Design the folding handle of a wafer cassette, used as a facing pair whose pivot lines are 54 mm apart and whose grips meet over the middle in one gloved hand. Each turns on two 3 mm spring pins, up to 3.5 mm across before they are driven, in 8 mm wide channels centred 39 mm either side of mid-depth; folded, it has 4.5 mm of room above and below the pivot axis, and the grip must land in a gap 33 to 60 mm out from it. It carries 125 N, should leave 25 mm for fingers over ribs that rise 4 mm above the axis, and should hang the cassette slightly nose up; we need 2,400 a year, alike for both sides if possible.

At 2,400 a year a die-cast A380 part saves milling pockets in two faces. It is a U with 7 mm legs, 7.6 mm thick, so it folds inside the 9 mm of height. The grip's outer face is 51 mm from the pivot at the middle and slants 5.5°, making the rear leg about 7.5 mm longer, which tips the load nose up. Both faces are identical, so turning the part over gives the other side.

Pockets cored from both faces leave a 2 mm web and walls of about 1.75 mm, even enough to cast well. Raised, it leans 26°, so 125 N of lift makes 139 N along the legs. With that at the middle of the grip over 78 mm, bending is about 38 MPa. Outer faces have 2° of draft and the pockets 5°.

The eyes are drilled to 3.5 mm after casting. They pass the spring pin at its free size and turn loosely once it has closed in its hole.

CAD program (CadQuery, mm):

```python
"""Handle."""

from math import radians, tan
import cadquery as cq

bridge_w = 92
lip_t = 3
rib_y = (17, 35)
eye_d = 3.5  # passes the spring pin at its free size
handle_t, leg_w, grip_w = 7.6, 7, 8
leg_y = (rib_y[1] + bridge_w / 2 - lip_t) / 2
reach, slant = 51, 5.5  # pivot to the middle of the grip's outer face; the rear leg is the longer
handle_r, handle_wall, divider, divider_x = 3, 1.75, 2, 24
grip_pocket_pitch = 27
web_t, draft, core_draft = 2, 2, 5


def grip_x(y):
    """The outer face of the slanted grip."""
    return reach + y * tan(radians(slant))


def handle_casting():
    """Pivot on the y axis; alike on both faces, so that it serves left and right."""
    y_out, y_in, eye_r = leg_y + leg_w / 2, leg_y - leg_w / 2, handle_t / 2
    points = [(-2 * eye_r, -y_out), (grip_x(-y_out), -y_out), (grip_x(y_out), y_out), (-2 * eye_r, y_out), (-2 * eye_r, y_in),
              (grip_x(y_in) - grip_w, y_in), (grip_x(-y_in) - grip_w, -y_in), (-2 * eye_r, -y_in)]
    outline = (
        cq.Sketch()
        .polygon(points + points[:1])
        .vertices(">>X[1] or >>X[2]").fillet(handle_r / 2)  # inner corners
        .reset()
        .vertices(">>X[-1] or >>X[-2]").fillet(handle_r)  # outer corners
        .reset()
    )
    handle = (
        cq.Workplane("XY")
        .placeSketch(outline)
        .extrude(eye_r, taper=draft)
        .faces(">Z").edges()
        .filter(lambda e: e.Center().x > 0)
        .fillet(0.5)
    )

    # round ends
    ends = (
        cq.Workplane("XZ")
        .center(reach, 0)
        .slot2D(2 * reach + handle_t, handle_t)
        .extrude(bridge_w, both=True)
    )
    handle = handle.intersect(ends)

    # cored pockets
    grip = cq.Location((reach - grip_w / 2, 0, 0), (0, 0, 1), -slant)
    pockets = (
        cq.Sketch()
        .push([grip * cq.Location((0, i * grip_pocket_pitch, 0)) for i in (-1, 0, 1)])
        .rect(grip_w - 2 * handle_wall, grip_pocket_pitch - divider)
    )
    for y in (-leg_y, leg_y):
        for x0, x1 in ((eye_r, divider_x - divider / 2), (divider_x + divider / 2, grip_x(y) - grip_w)):
            pockets = pockets.push([((x0 + x1) / 2, y)]).rect(x1 - x0, leg_w - 2 * handle_wall)
    pockets = pockets.reset().vertices().fillet(1.2).reset()
    cores = (
        cq.Workplane("XY", origin=(0, 0, eye_r))
        .placeSketch(pockets)
        .extrude(web_t / 2 - eye_r, taper=core_draft)
    )
    floor = cq.selectors.BoxSelector(
        (-2 * reach, -bridge_w, web_t / 2 - 0.01), (2 * reach, bridge_w, web_t / 2 + 0.01), boundingbox=True
    )
    return handle.cut(cores).edges(floor).fillet(0.8).mirror("XY", union=True)


casting = handle_casting()
eye = cq.Workplane("XZ").circle(eye_d / 2).extrude(bridge_w, both=True)

result = casting.cut(eye)
```
